Two posts form the backbone of a lifting mast. Each has a rolled guide channel welded along its front.

Datum: top of the mast's foot plate; sideways from the mast's middle.

- A plate closes the post at 2,845 above the foot.
- Sideways room: 171 (chain guides) to 265 (passing carriage).
- Cross ties are welded to its front and rear faces.
- Fore-and-aft bending 7.2 kN m, and 12.6 kN of compression from the chain.
- A guide roller pushes sideways with up to 13.6 kN anywhere along the channel; the ties share it.
- On the near post's outer face, two limit switches at 685 and 2,600, each on two M5 screws 40 apart.
- Painted after welding, in damp air.
- 40 a year.

Bending comes from two directions and the ties need flat faces, so a rectangular tube suits better than an open section. Stock S355 tube, 100 × 80 × 5, is sawn to 2,845. The 100 mm side lies fore and aft, where the bending is. The 80 mm side fits the 94 mm of room.

Alone, without the channel's help, the tube has a section modulus of about 45,000 mm³: 7.2 kN m gives 160 N/mm². The compression adds about 8.

The side load worries me more. It bends the 5 mm walls locally where the ties end, so those seams need a fatigue test and regular inspection.

Both posts are drilled alike for the switches; on the far one the holes stay unused, which saves a second part. A 7 mm vent near the foot lets air out while the ends are welded shut. Left open, the vent and the far post's four unused holes would let in damp air, which rusts the bare inside. So after painting, a 7 mm plug closes the vent on both posts, and M5 × 8 screws set in sealant close the four holes. Those holes are in the face toward the chains, which has at least 9 mm of room; the screws' heads take 5 of that.

The part in OpenSCAD (millimetres):

```openscad
// Mast post. The origin lies on the post's own axis, 220 from the mast's middle, at the top of the foot plate; -Y is the near side.
// After painting, a plug closes the vent, and screws in sealant close the holes that carry no switch.

$fn = 96;
eps = 0.01;

VENT = 7;

function grid(us, vs) = [for (u = us, v = vs) [u, v]];
function pair(size, about = 0) = [about - size, about + size];

LIFT = [-925, 1050];
DECK_Z = 350;
POST = [100, 80, 5];
POST_X = 1375;
MAST_TOP = 3235;
FOOT_T = 25;
FOOT_Z = DECK_Z + FOOT_T;
POST_TOP_T = 15;
// a lobe on the carriage's side plate trips each switch so far before the buffer, and keeps it tripped
LIMIT_CAM = [14, [1905, 2005]];
LIMIT_EARLY = 80;
LIMIT_SWITCHES = grid([1425], [LIMIT_CAM[1][1] + LIFT[1] - LIMIT_EARLY, LIMIT_CAM[1][0] + LIFT[0] + LIMIT_EARLY]);

module rounded_rectangle(w, h, r) {
    offset(r = r) square([w - 2 * r, h - 2 * r], center = true);
}

// Rectangular tube of [width, height, wall].
module hollow_section(size) {
    w = size[0];
    h = size[1];
    wall = size[2];
    difference() {
        rounded_rectangle(w, h, 2 * wall);
        rounded_rectangle(w - 2 * wall, h - 2 * wall, wall);
    }
}

// Cutter for a hole through a wall, along +Z from the wall's outer face.
module drill(d, depth) {
    translate([0, 0, -eps]) cylinder(d = d, h = depth + 2 * eps);
}

module mast_post() {
    screws = [for (s = LIMIT_SWITCHES, d = pair(20)) [s[0] - POST_X - POST[0] / 2 + d, s[1] - FOOT_Z]];
    difference() {
        linear_extrude(height = MAST_TOP - POST_TOP_T - FOOT_Z) hollow_section(POST);
        for (s = screws)
            translate([s[0], -POST[1] / 2, s[1]]) rotate([-90, 0, 0]) drill(5, POST[2]);
        translate([-POST[0] / 2, 0, 100]) rotate([0, 90, 0]) drill(VENT, POST[2]);
    }
}

mast_post();
```
